A robot arm needs a hollow link between its elbow and first wrist joint, whose shoulder faces lie 259 mm apart on one axis. From the elbow face a Ø85.98 spigot enters 10.7 mm, with ten radial M4 threads 5.5 mm in, from 18° at 36° steps, and a 2 mm pin at radius 45.8 mm; from the wrist face a Ø79.98 spigot enters 8.2 mm, with eight radial M3 threads 4.5 mm in, from 22.5° at 45° steps, and a 2 mm pin at radius 43 mm, both pins at 0°. The neighbours are Ø99 and Ø94 outside, each spigot carries a 1 mm O-ring at its root, rubber bands 2.1 mm thick and 13 and 10 mm wide cover the screws and may stand 0.6 mm proud, three leads pass through, bending reaches 252 N m at the elbow end when a brake slips, coolant mist is present, and we build 500 a year.

Both ends are round and share one axis, so I turn the link from 6061-T6 tube. A casting would need a die and core for a shape that a lathe makes directly.

The middle is Ø86 with an Ø82 bore. Collars of Ø99 and Ø94 give the sockets walls of 5 and 5.5 mm under the band seats, enough for countersunk heads. Cones lead down to the tube.

The thinnest wall is about 1.5 mm, at the foot of the elbow cone, where the bore is still narrowing from Ø86. With Ø86.1 outside and Ø83.1 inside, the section modulus is 8,290 mm³, and 252 N m gives 30 MPa. That is low for this alloy; the diameter serves stiffness and lead room.

The elbow socket is bored to Ø86 and the wrist socket to Ø80, for 0.02 mm of play, so the radial screws can draw them tight. A small step in each mouth holds the O-ring.

CAD program (CadQuery, mm):

```python
"""Forearm."""

import cadquery as cq

FOREARM = 390
CLEARANCE = {3: 3.4, 4: 4.5}
SUNK_HEAD = {3: 6.72, 4: 8.96}  # ISO 10642
BAND_THICK = 1.5
HEAD_SINK = 0.25
FOREARM_JOINT = dict(outside=99, band=13, d=86, screw=4, count=10, row=5.5, pin=2, pin_length=8, pin_r=45.8)
WRIST_JOINT = dict(outside=94, band=10, d=80, screw=3, count=8, row=4.5, pin=2, pin_length=8, pin_r=43)
JOINT_GROOVE = (0.72, 1.4)
WRIST_BRANCH = 57
BEND_RISE = 74
FORE_D, FORE_BORE, FORE_COLLARS, FORE_CONES = 86, 82, (21, 16), (35, 25)
FORE_LONG = FOREARM - BEND_RISE - WRIST_BRANCH


def spaced(count, start=0.5):
    return [360 / count * (k + start) for k in range(count)]


def seat_r(j):
    return j["outside"] / 2 - BAND_THICK


def socket_holes(j):
    """The countersunk screw holes and the pin hole of a socket whose mouth is at z = 0."""
    d = CLEARANCE[j["screw"]]
    sink = SUNK_HEAD[j["screw"]] + 2 * HEAD_SINK
    seat, row = seat_r(j), j["row"]
    screw = (
        cq.Workplane("XZ")
        .polyline([
            (seat + 0.1, row),
            (seat + 0.1, row + sink / 2 + 0.1),
            (seat - (sink - d) / 2, row + d / 2),
            (j["d"] / 2 - 0.3, row + d / 2),
            (j["d"] / 2 - 0.3, row),
        ])
        .close()
        .revolve(360, (0, row), (1, row))
    )
    holes = (
        cq.Workplane("XY", origin=(j["pin_r"], 0, -0.1))
        .circle((j["pin"] + 0.2) / 2)
        .extrude(j["pin_length"] / 2 + 0.5 + 0.1)
    )
    for angle in spaced(j["count"]):
        holes = holes.union(screw.rotate((0, 0, 0), (0, 0, 1), angle))
    return holes


def socket_mouth(j):
    """The room for the O-ring, which it squeezes by a quarter on the spigot."""
    r, floor = j["d"] / 2 + JOINT_GROOVE[0], JOINT_GROOVE[1]
    return [(j["d"] / 2, floor), (r, floor), (r, 0.3), (r + 0.3, 0)]


def tube_end(j, collar, cone, d, inside):
    """One end of an arm tube, from its inside round the socket and the band's seat to the tube's outside."""
    return [
        *inside,
        *socket_mouth(j),
        (seat_r(j), 0),
        (seat_r(j), j["band"]),
        (j["outside"] / 2, j["band"]),
        (j["outside"] / 2, collar),
        (d / 2, cone),
    ]


def forearm_profile():
    first, second = [
        tube_end(j, collar, cone, FORE_D, [
            (FORE_BORE / 2, cone + 5),
            (j["d"] / 2, cone - 0.5 if j["d"] < FORE_BORE else collar + 3),
        ])
        for j, collar, cone in zip((FOREARM_JOINT, WRIST_JOINT), FORE_COLLARS, FORE_CONES)
    ]
    return first + [(r, FORE_LONG - z) for r, z in reversed(second)]


# heights of the rounded corners where the collars run into the tube
ROUNDED = (FORE_COLLARS[0], FORE_CONES[0], FORE_LONG - FORE_CONES[1], FORE_LONG - FORE_COLLARS[1])

part = (
    cq.Workplane("XZ")
    .polyline(forearm_profile())
    .close()
    .revolve(360, (0, 0), (0, 1))
    .edges("%CIRCLE")
    .filter(lambda e: any(abs(e.Center().z - z) < 0.01 for z in ROUNDED))
    .fillet(8)
)

wrist_holes = (
    socket_holes(WRIST_JOINT)
    .rotate((0, 0, 0), (1, 0, 0), 180)
    .translate((0, 0, FORE_LONG))
)

result = part.cut(socket_holes(FOREARM_JOINT)).cut(wrist_holes)
```
